- Free-running nose wheel of a light solar car for children, who click it on and take it off.
- Datum: middle of the tread, on the wheel's axis.
- It turns on a fixed ABS stub of 3.4 mm diameter. The stub's thrust ring, 5 mm across, lies 1.6 mm to one side of the datum. Two springy barbs, 4.3 mm across, lie 5.1 mm to the other side and must snap out behind the wheel. Their noses taper to 3.3 mm across at the tip.
- The arm's side face is 1.8 mm from the datum, on the ring's side.
- The floor is 8.75 mm below the axis.
- Load while driving: at most the car's weight, 0.24 N. About 535 rpm, dry, some dust.
- One per car, 200,000 a year.

Load and speed are so low that ABS can run dry on the ABS stub, and no bush is needed. The wheel is one moulding, parted at the middle of its tread.

The floor gives a diameter of 17.5 mm. The tread is 2.8 mm thick, which leaves 0.4 mm to the arm.

The bore is 3.6 mm, 0.2 mm over the stub. In the disc alone that play would let the wheel lean more than 4°. A 9.5 mm hub stands 3.5 mm out on the free side and makes the bore 6.3 mm long, which cuts the lean to about 2°. It also fills the space between ring and barbs, leaving 0.2 mm at each end.

The hub's end face is flat round the bore, so the barbs have a square edge to catch on. The barbs' tapered noses enter the bore from the arm's side and squeeze the barbs in as the wheel goes on; a 0.3 mm chamfer there opens the bore to 4.2 mm and guides them.

The model, in CadQuery:

```python
"""Front wheel."""

import math
import cadquery as cq

DRAFT = 1  # degrees, on walls
RIB_DRAFT = 0.6  # degrees, on ribs, bosses and pins
LEAD_IN = 0.3
WHEEL_EDGE = 0.6
HUB_D = 9.5
FRONT_D, FRONT_T = 17.5, 2.8
FRONT_PLAY, FRONT_HUB_H = 0.2, 3.5  # on its stub; the hub on its far side
STUB_D = 3.4


def stud(x, y, diameter, crest, root):
    """A drafted round boss that has this diameter at its crest and thickens toward its root; crest and root are heights."""
    height = abs(root - crest)
    spread = height * math.tan(math.radians(RIB_DRAFT))
    cone = cq.Solid.makeCone(
        diameter / 2 + spread,
        diameter / 2,
        height,
        cq.Vector(x, y, root),
        cq.Vector(0, 0, crest - root),
    )
    return cq.Workplane(obj=cone)


def wheel_blank(diameter, thickness):
    """A disc about z, drafted both ways from the middle of its tread."""
    return (
        cq.Workplane("XY")
        .circle(diameter / 2)
        .extrude(thickness / 2, both=True, taper=DRAFT)
        .faces("<Z or >Z")
        .edges()
        .fillet(WHEEL_EDGE)
    )


def make_front_wheel():
    bore = STUB_D + FRONT_PLAY
    return (
        wheel_blank(FRONT_D, FRONT_T)
        .union(stud(0, 0, HUB_D, FRONT_T / 2 + FRONT_HUB_H, 0))
        .faces(">Z")
        .edges()
        .fillet(WHEEL_EDGE)
        .faces(">Z")
        .workplane()
        .hole(bore)
        .faces("<Z")
        .edges(cq.selectors.RadiusNthSelector(0))
        .chamfer(LEAD_IN)
    )


result = make_front_wheel()
```
